The open end of a small air cylinder, 10 mm in bore, has to be closed against 8 bar by a part that is also the piston's lower stop, with its stop face 6.5 mm above the cylinder's base. A circlip's upper face lies at 2.5; the mouth is 11 mm across up to a shoulder at 3.6, and from there a lead-in narrows to the full bore at 4.3. An O-ring 8 x 1 does the sealing, the piston lands on the plug with a 7 mm boss up to three times a second, and dealers must be able to take it out; 3,000 a year.

Circlip and stop face set the length at 4 mm. Air under the piston pushes the plug down with 0.8 x 78.5 = 63 N, and the landing piston pushes the same way, so it rests on the circlip and the stop stays in place.

A flange 10.9 across and 0.95 thick gives the circlip a broad face to bear on. It has 0.15 mm of room under the shoulder, so the ring can always snap into its groove.

Above the flange the plug is 9.92 across. The O-ring's groove starts 1.8 up, just where the full bore begins, and its floor of 8.45 leaves 0.775 mm for a 1 mm cord: a squeeze of 22 percent. The groove is 1.4 wide, which gives the cord room to spread.

It is solid, turned from 6061 bar and anodised, with a chamfer to lead it in. Once the circlip is out, a little air in the cylinder pushes it out.

CAD program (build123d, mm):

```python
"""End plug, stop face up; z = 0 is its underside, which rests on the circlip 2.5 above the cylinder's base."""

from build123d import *

LEAD = 0.3  # lead-in chamfers and broken edges
BORE_D = 10
MOUTH_D = 11
PLUG_L = 4
PLUG_D, PLUG_FLANGE_D, PLUG_FLANGE_T = BORE_D - 0.08, MOUTH_D - 0.1, 0.95
PLUG_GROOVE_Z, PLUG_GROOVE_D, PLUG_GROOVE_W = 1.8, 8.45, 1.4


def half_section(points):
    """The (radius, z) outline of a round piece or bore, to revolve about z."""
    with BuildSketch(Plane.XZ) as section:
        Polygon(*points, align=None)
    return section.sketch


def groove(r, floor_d, z, width):
    """The four corners of a square groove, rising, in a round face of radius r."""
    return [(r, z), (floor_d / 2, z), (floor_d / 2, z + width), (r, z + width)]


r, flange = PLUG_D / 2, PLUG_FLANGE_D / 2
with BuildPart() as plug:
    revolve(half_section([
        (0, 0), (flange, 0), (flange, PLUG_FLANGE_T), (r, PLUG_FLANGE_T), *groove(r, PLUG_GROOVE_D, PLUG_GROOVE_Z, PLUG_GROOVE_W),
        (r, PLUG_L - LEAD), (r - LEAD, PLUG_L), (0, PLUG_L)]), Axis.Z)

result = plug.part
```
